A robot's right foot hangs on a servo that rolls the ankle. This piece joins the front of that servo to the sole; a separate heel piece shares the load behind. Three a year, on indoor carpet.

Datum in mm: roll axis at the servo's mid-plane, x outward, y forward, z up.

- Servo horn: 16 diameter, face at y=20, four M2 threads on a 12 mm circle at 45°. The centre screw's head is 7 wide and must stay accessible.
- Sole: two bosses with tops at z=−20, for M2.5 bolts with 6 mm washers at (−5.5,26.5) and (45.5,26.5).
- Sole rim: inside face x=−9.8, rising to z=−15.
- The servo's case fills y up to 15.25 and swings 30° each way.
- Loads: 1.37 N·m about the roll axis, and 33 N up or down at the sole bolts together.

Horn and sole bolts lie in two planes at right angles, so one fold joins them: 1.2 mm of 5052-H32, laser-cut and bent to an L.

The upright wall is a triangle. It runs from a 9 mm rounded crown around the horn down to the far sole bolt, 45.5 mm outboard. The horn's four screws pass through 2.2 mm holes, and a 7.4 mm hole leaves the centre screw accessible.

The flange is 58 mm long, which gives each bolt 3.5 mm to the edge and leaves 0.8 mm to the sole's rim. It bends most at the fold, beside the inner bolt. The bolts stand 51 mm apart and carry the roll torque as a couple, so at worst this one takes (1370 + 33 × 45.5) / 51 = 56 N. On its way to the fold the load spreads at 45°, over 5.9 mm on one side and the 3.5 mm to the edge on the other, 9.4 mm in all. There 56 N × 5.9 mm = 330 N·mm act on a section of 9.4 × 1.2² / 6 = 2.26 mm³, so the stress is 146 MPa against a yield near 190. It holds, with a factor of 1.3.

The flange points forward, away from the swinging servo, and a driver reaches its nuts from above.

The part in CadQuery (millimetres):

```python
"""Foot plate B."""

import math
import cadquery as cq

SHEET = 1.2
CLEAR_M2 = 2.2
CLEAR_26 = 2.9
FACE = 14.25
SEAT = 1.75
HORN_T = 4
HORN_PCD = 12
HORN_HOLES = [(HORN_PCD / 2 * math.cos(math.radians(a)), HORN_PCD / 2 * math.sin(math.radians(a))) for a in range(45, 360, 90)]
HORN_OUT = FACE + SEAT + HORN_T
AXIS_HEAD_HOLE = 7.4
ANKLE_H = 27
SOLE_BOSS_H = 7
SOLE_SCREW_Y = 26.5
SOLE_SCREWS_X = (-5.5, 45.5)

# The ankle roll axis is y, x points outward.
under = SOLE_BOSS_H - ANKLE_H
x0, x1, toe = SOLE_SCREWS_X[0] - 3.5, SOLE_SCREWS_X[1] + 3.5, SOLE_SCREW_Y + 3.5
y, z = HORN_OUT + 2 * SHEET, under + 2 * SHEET  # the centre of the bend
c = math.cos(math.radians(45))

# The upright wall, with the holes for the horn's centre screw and its four screws
wall = (
    cq.Workplane("XZ", origin=(0, HORN_OUT, 0))
    .polyline([(x0, z), (x1, z), (x1, z + 2), (x0, 14.5)])
    .close()
    .extrude(-SHEET)
    .edges("|Y")
    .edges(">Z")
    .fillet(9)
    .pushPoints([(0, 0)])
    .hole(AXIS_HEAD_HOLE)
    .pushPoints(HORN_HOLES)
    .hole(CLEAR_M2)
)

# The bend and the sole
sole = (
    cq.Workplane("YZ", origin=(x0, 0, 0))
    .moveTo(HORN_OUT, z)
    .threePointArc((y - 2 * SHEET * c, z - 2 * SHEET * c), (y, under))
    .lineTo(toe, under)
    .lineTo(toe, under + SHEET)
    .lineTo(y, under + SHEET)
    .threePointArc((y - SHEET * c, z - SHEET * c), (HORN_OUT + SHEET, z))
    .close()
    .extrude(x1 - x0)
    .edges("|Z and >Y")
    .fillet(3)
)

sole_holes = (
    cq.Workplane("XY", origin=(0, 0, under))
    .pushPoints([(x, SOLE_SCREW_Y) for x in SOLE_SCREWS_X])
    .circle(CLEAR_26 / 2)
    .extrude(SHEET)
)

result = wall.union(sole.cut(sole_holes))
```
